- Closes the underside of a motor pod at the tip of a drone's arm, and carries the motor's speed controller on its inner face.
- Datum: rotor axis, x outward along the arm.
- Pod's rim: x from −58 to 28, 54 mm wide, corners of 1.5 mm radius.
- M2.5 threads in the pod at (−25, ±23.5) and (14, ±23.5), 6 mm deep.
- Controller: 60 x 34 x 14 mm, 60 g, centred at (−10, 0), held by thermal tape. It handles about 9 A at 44 V in hover, and its heat should leave through this piece.
- It is opened for soldering with the controller still on it.
- Rotor wash outside, dust, vibration.
- Four per aircraft, 400 a year.

The controller's heat rules out plastic: the cover is its heat spreader as well as its lid. Aluminium sheet does both, and a flat face gives the tape full contact over 60 x 34 mm.

5052 sheet, 1.5 mm thick, is cut by laser. There are no bends or threads, so cutting and anodising finish the piece. It carries only 60 g, so stiffness is no issue at this thickness.

The outline is the pod's own, 86 x 54 mm with 1.5 mm corners, so no edge stands out. Four 2.9 mm holes take M2.5 screws, of which a 6 mm length leaves 4.5 mm in the pod's thread. Nothing else joins cover and pod, so with the screws out it swings down on its leads, controller and all.

The part in build123d (millimetres):

```python
"""Pod cover."""

from build123d import *

POD_IN = -58
POD_OUT = 28
POD_W = 54
POD_COVER_T = 1.5
POD_COVER_SCREWS = [(x, y) for x in (-25, 14) for y in (-23.5, 23.5)]
CLEAR = {2: 2.4, 2.2: 2.6, 2.5: 2.9, 2.9: 3.3, 3: 3.4, 4: 4.5, 5: 5.5, 6: 6.6}


def holes(points, d):
    with Locations(*points):
        Circle(d / 2, mode=Mode.SUBTRACT)


def pod_outline():
    with BuildSketch() as shape:
        with Locations(((POD_IN + POD_OUT) / 2, 0)):
            RectangleRounded(POD_OUT - POD_IN, POD_W, 1.5)
    return shape.sketch


with BuildPart() as part:
    with BuildSketch():
        add(pod_outline())
        holes(POD_COVER_SCREWS, CLEAR[2.5])
    extrude(amount=POD_COVER_T)

result = part.part
```
